- Steadies an 8 mm cable just ahead of the front wall of a pool cleaner's hull, and closes the slot through which it was laid in.
- Datum: the cable's axis, with y along it into the hull and z up.
- Two bosses at x ±9.5, y 0, tops at z 3, each with a 2.9 mm hole. Ribs between them carry the cable from below.
- The wall's outer face is at y 8 at its top edge, where it is 2.1 mm thick. Its slot is 8.6 mm wide at the cable and 10 mm at the top edge, z 47.
- Behind the wall a 15 mm collar on the cable takes the pull, bearing round the slot.
- The pump sucks on the hull, whose only wanted inlet is 3,500 mm² elsewhere.
- Always wet, with pool chemicals. 40,000 a year.

Left open, the slot would let in water over about 9.3 × 43 = 400 mm², more than a tenth of the wanted inlet. So one piece does both jobs: a bar holds the cable, and a blade fills the slot above it.

The bar is 3.3 mm thick and spans both bosses. Their tops lie 1 mm below the top of the cable, so when two 3.5 mm screws pull the bar down it squeezes the cable by that much and no further.

The blade rises to the wall's top edge. It tapers like the slot, with 0.25 mm free on each side, and is 2.2 mm thick over most of its height, flush with the wall's inner face at the top edge. The wall thickens downward, so at the cable the blade lies about 0.5 mm short of that face, and the collar bears on the slot's edges, not on the clamp. Lower down it thickens to 3.6 mm where it joins the bar. Glass-filled polypropylene, moulded, keeps the bar stiff between its screws.

The model, in CadQuery:

```python
"""Cable clamp. Bar that squeezes the cable into its saddle, with a blade that closes the notch over it. The stop on the cable bears behind the notch. The origin is on the cable's axis."""

import cadquery as cq

FINE_DRAFT = 0.6  # degrees, on the bar
SMALL_CLEAR = 3.8
CHASSIS_TOP = 152
BULKHEAD_Y = -131
CABLE_D = 8
CLAMP_AT, CLAMP_REACH, CLAMP_BAR, CLAMP_SQUEEZE = (-122, -139, 105), 9.5, 3.3, 1  # on the cable's axis


def cable_notch(gap):
    """The notch in the chassis's front wall, from the cable up, less a gap at its sides and foot."""
    foot, top = CABLE_D / 2 + 0.3 - gap, CABLE_D / 2 + 1 - gap
    height = CHASSIS_TOP - CLAMP_AT[2]
    return [(foot, -foot), (top, height), (-top, height), (-foot, -foot)]


seat, wall = CABLE_D / 2 - CLAMP_SQUEEZE, BULKHEAD_Y - CLAMP_AT[1]

bar_profile = cq.Sketch().rect(2 * (CLAMP_REACH + 4.2), CLAMP_BAR + 0.08).vertices().fillet(0.8)
bar = (
    cq.Workplane("XZ", origin=(0, wall - 0.9, seat + CLAMP_BAR / 2))
    .placeSketch(bar_profile)
    .extrude(wall - 0.9 + 4.5, taper=FINE_DRAFT)
)

blade = (
    cq.Workplane("YZ")
    .polyline([
        (wall - 1.5, seat),
        (wall + 2.1, seat),
        (wall + 2.1, CHASSIS_TOP),
        (wall - 0.1, CHASSIS_TOP),
        (wall - 0.1, 20),
        (wall - 1.5, seat + CLAMP_BAR),
    ])
    .close()
    .extrude(9, both=True)
    .intersect(cq.Workplane("XZ").polyline(cable_notch(0.25)).close().extrude(-20))
)

screw_holes = (
    cq.Workplane("XY")
    .pushPoints([(-CLAMP_REACH, 0), (CLAMP_REACH, 0)])
    .circle(SMALL_CLEAR / 2)
    .extrude(9)
)

result = bar.union(blade).cut(screw_holes)
```
